The hood of a moving carriage lifts off over a fixed arm, so its front sheet, 1.2 mm thick, has an opening from the lower edge up to the arm. A separate piece must close the part below the arm and stay behind when the hood is lifted. From the middle of the carriage plate's upper front edge, x right and z up, the opening spans x 34 to 246 and starts at z -15, the plate's underside. The arm's cover begins at z 147.5 and hoses beside it at z 151. M4 threads in the plate's edge are at x 60 and 195, z -7.5. An upright stands 12 mm behind the opening. A hand may push on it with 20 N. 100 a year.

Only two threads along the lower edge can hold this piece, as the hood must slide up past it. It is a flat plate of 1.2 mm DC01, laser-cut, as thick as the hood's front, so both lie in one plane.

It measures 210 × 159 mm. That leaves 1 mm to the hood at each side, enough to lower the hood over it without scraping. The top edge is at z 144, 3.5 mm under the arm's cover and 7 mm under the hoses, so nothing rubs.

A push of 20 N at the top edge bends it by 20 × 151.5³ / (3 × 210,000 × 31) = 3.6 mm, and it springs back before it reaches the upright. Folded edges would stiffen it, but they aren't needed. Two 4.5 mm holes match the M4 threads.

The part in build123d (millimetres):

```python
"""Hood filler."""

from build123d import *

FRONT = (0, -1, 0)
CUT = Mode.SUBTRACT
STANDING = (Align.CENTER, Align.CENTER, Align.MIN)
T12 = 1.21
CLEAR = {3: 3.4, 4: 4.5, 5: 5.5, 6: 6.6, 8: 9}
PLATE_T = 15
GATE_X, GATE_Z = (34, 142, 246), (144, 182, 344)  # the hood's opening for arm and hoses
FILLER_X = (60, 195)


def aim(at, z, x=None):
    """A place at a point, with its own z along z."""
    return Location(Plane(at, x_dir=x, z_dir=z))


def block(x0, x1, y0, y1, z0, z1, mode=Mode.ADD):
    with Locations(((x0 + x1) / 2, (y0 + y1) / 2, (z0 + z1) / 2)):
        Box(abs(x1 - x0), abs(y1 - y0), abs(z1 - z0), mode=mode)


def boss(d, spots, way, length, mode=Mode.ADD):
    with Locations(*[aim(spot, way) for spot in spots]):
        Cylinder(d / 2, length, align=STANDING, mode=mode)


def holes(d, spots, way, depth):
    """Through or flat-bottomed holes; at a thread's diameter they are tapped."""
    boss(d, spots, way, depth, CUT)


with BuildPart() as filler:
    block(GATE_X[0] + 1, GATE_X[2] - 1, -T12, 0, -PLATE_T, GATE_Z[0])
    holes(CLEAR[4], [(x, 0, -PLATE_T / 2) for x in FILLER_X], FRONT, T12)

result = filler.part
```
